Holds the driven end of a stage's ball screw. Datums: bench, centreline, base's end face.
- Base: M5 threads at ±26, height 29, and ±29, height 8.7; 4 mm dowels at ±26, height 18.5, 4 mm proud.
- Screw axis at height 29. Bearing pair 28 mm outside, 16 long, starting 5 mm from the base.
- A threaded ring, M32 × 1, clamps the pair from behind; its thread ends 5.5 mm below the rear face.
- Belt housing: flat face 30 mm from the base, M4 screws at ±19.5, heights 12.75 and 45.25; dowels at ±31.5, height 38.
- Two bumpers, 16 × 20 mm with M4 × 6 studs, at ±10.5, height 53.5, 14 mm proud toward the base.
- Cover at height 64, M4 screws at ±29, 11 mm from the base.
- A 5 mm cable passes on the left, 33.5 mm from the centreline where it leaves the base, rising from height 14.5 to 18.5.
- Thrust 2,375 N either way, 6.1 kN in a crash. 300 a year.

All the screw's thrust ends here, so the bearing pair needs a solid shoulder and a square seat. The housing is milled from 6061. Seat, shoulder and ring thread are cut from the rear in one set-up, which keeps them in line.

The shoulder is a lip 5 mm thick with a 23 mm bore. In a crash it shears with 6.1 kN / (π × 28 × 5 mm²) = 14 MPa. The M32 thread is tapped 9 mm deep although the ring needs only 5.5, because the tap's tapered lead takes three turns. An M4 set screw from below locks the ring.

The M5 heads lie 5.5 mm deep, so the belt housing sits flat over them. Bumper pockets are 6 mm deep. A sloping 6 mm groove on the left lets the cable through, and the lower edge clears the bench by 0.5 mm.

The model, in CadQuery:

```python
"""Bearing housing. z = 0 carries the belt housing; y is the height."""

import math
import cadquery as cq

PITCH = {2: 0.4, 3: 0.5, 4: 0.7, 5: 0.8, 6: 1.0}
CLEAR = {3: 3.4, 4: 4.5, 5: 5.5}
CBORE = {3: 6, 4: 8, 5: 9}
LEAD_IN, EDGE = 0.5, 0.3
DRILL_POINT = 140
DOWEL_L = 10
DOWEL_DEEP = 6
DOWEL_ENTERS, DOWEL_PILOT, PILOT_PAST = DOWEL_L - DOWEL_DEEP + 0.3, 3.8, 0.5
DOWEL_PRESS, DOWEL_SLIP = 3.98, 4.03  # reamed holes
BASE_L = 413
BODY_W = 73
WIRE_Z = 14.5
WIRE_X = BODY_W / 2 - 3
SCREW_Z = 29
END_SCREWS = [(side * x, z) for x, z in ((26, SCREW_Z), (29, 8.7)) for side in (-1, 1)]
DOWELS = [(side * 26, 18.5) for side in (-1, 1)]
REAR_DOWELS = [(side * 31.5, 38) for side in (-1, 1)]  # locate the belt housing
PLATE_TOP = 64
PLATE_LIFT = 0.5
ACCESSORY = [(side * 19.5, SCREW_Z + way * 16.25) for side in (-1, 1) for way in (-1, 1)]
ACCESSORY_TAP = 9.5
BUMPER_POCKET = 18.5
BUMPER_SUNK = 6
BUMPERS = [(side * 10.5, 53.5) for side in (-1, 1)]
STUD_D = 4
STUD_TAP = 7.1
HOUSING_T = 30
HOUSING_BACK = BASE_L + HOUSING_T
HOUSING_SINK = 5.5
THRUST_D = 28
THRUST_W = 8
LIP_T, LIP_D = 5, 23
RING_D = 32
RING_PITCH = 1
RING_NOSE_L = 3.5
RING_REACH = HOUSING_T - LIP_T - 2 * THRUST_W - RING_NOSE_L  # the seated ring's thread ends this deep
RING_TAP = RING_REACH + 3.5 * RING_PITCH  # a tap's lead of three pitches, and half a turn to spare
RING_ROOM = RING_TAP + 1.5 * RING_PITCH
RING_LOCK_AT = 3.5
RING_LOCK_WALL = SCREW_Z - RING_D / 2 - PLATE_LIFT
GROOVE_D, GROOVE_OUT = 6, 18.5  # the limit cable climbs to this height along the left side
COVER_L = 440
COVER_Y = -11.5
COVER_SCREW_X, COVER_END = 29, 4.5
COVER_TAP = 10.5
COVER_SCREW_Y = (COVER_Y + COVER_END, COVER_Y + COVER_L - COVER_END)


def turned(*outline):
    """A solid of revolution about z, from its (radius, z) outline."""
    return cq.Workplane("XZ").polyline(outline).close().revolve(360, (0, 0, 0), (0, 1, 0))


def drill_depth(d, thread):
    return thread + 2 * PITCH[d]


def point_length(d):
    return d / 2 / math.tan(math.radians(DRILL_POINT / 2))


def tapped(d, thread):
    """A blind tapped hole that runs down from z = 0, with its tap drill."""
    core, deep = d - PITCH[d], drill_depth(d, thread)
    return turned((0, 0), (d / 2, 0), (d / 2, -thread), (core / 2, -thread), (core / 2, -deep), (0, -deep - point_length(core)))


def reamed(d, deep):
    """A blind dowel hole that runs down from z = 0, with its lead-in and its pilot drill."""
    pilot = DOWEL_PILOT / 2
    return turned((0, 0), (d / 2 + EDGE, 0), (d / 2, -EDGE), (d / 2, -deep), (pilot, -deep), (pilot, -deep - PILOT_PAST), (0, -deep - PILOT_PAST - point_length(2 * pilot)))


def placed(tool, face, points):
    """Copies of a tool at points of a face, with z out of the face."""
    return face.pushPoints(points).eachpoint(lambda loc: tool.val().moved(loc), True)


back = cq.Workplane(cq.Plane((0, 0, 0), (-1, 0, 0), (0, 0, -1)))
front = cq.Workplane("XY", origin=(0, 0, HOUSING_T))
pocket_floor = cq.Workplane("XY", origin=(0, 0, HOUSING_T - BUMPER_SUNK))
top = cq.Workplane("ZX", origin=(0, PLATE_TOP, 0))

seat, core, floor = THRUST_D / 2, (RING_D - RING_PITCH) / 2, HOUSING_T - LIP_T
bore = turned(
    (0, 0),
    (RING_D / 2 + EDGE, 0),
    (RING_D / 2, EDGE),
    (RING_D / 2, RING_TAP),
    (core, RING_TAP),
    (core, RING_ROOM),
    (seat + LEAD_IN, RING_ROOM),
    (seat, RING_ROOM + LEAD_IN),
    (seat, floor),
    (LIP_D / 2, floor),
    (LIP_D / 2, HOUSING_T),
    (0, HOUSING_T),
).translate((0, SCREW_Z, 0))
ring_lock = (
    cq.Workplane("XZ", origin=(0, PLATE_LIFT, RING_LOCK_AT))
    .circle(4 / 2)
    .extrude(-(RING_LOCK_WALL + 2))
)
# groove for the limit cable
groove = (
    cq.Workplane(cq.Plane((-WIRE_X, WIRE_Z, HOUSING_T), (-1, 0, 0), (0, GROOVE_OUT - WIRE_Z, -HOUSING_T)))
    .moveTo(GROOVE_D, -GROOVE_D / 2)
    .lineTo(0, -GROOVE_D / 2)
    .threePointArc((-GROOVE_D / 2, 0), (0, GROOVE_D / 2))
    .lineTo(GROOVE_D, GROOVE_D / 2)
    .close()
    .extrude(HOUSING_T + GROOVE_D, both=True)
)
cover_screws = [(HOUSING_BACK - COVER_SCREW_Y[1], side * COVER_SCREW_X) for side in (-1, 1)]

housing = (
    cq.Workplane("XY", origin=(0, PLATE_LIFT, 0))
    .box(BODY_W, PLATE_TOP - PLATE_LIFT, HOUSING_T, centered=(True, False, False))
    .cut(bore)
    .copyWorkplane(back)
    .pushPoints(END_SCREWS)
    .cboreHole(CLEAR[5], CBORE[5], HOUSING_SINK)
    .cut(placed(tapped(4, ACCESSORY_TAP), back, ACCESSORY))
    .cut(placed(reamed(DOWEL_PRESS, DOWEL_DEEP), back, REAR_DOWELS))
    .cut(placed(reamed(DOWEL_SLIP, DOWEL_ENTERS), front, DOWELS))
    .cut(front.pushPoints(BUMPERS).circle(BUMPER_POCKET / 2).extrude(-BUMPER_SUNK))
    .cut(placed(tapped(STUD_D, STUD_TAP), pocket_floor, BUMPERS))
    .cut(placed(tapped(4, COVER_TAP), top, cover_screws))
    .cut(ring_lock)
    .cut(groove)
)

result = housing
```
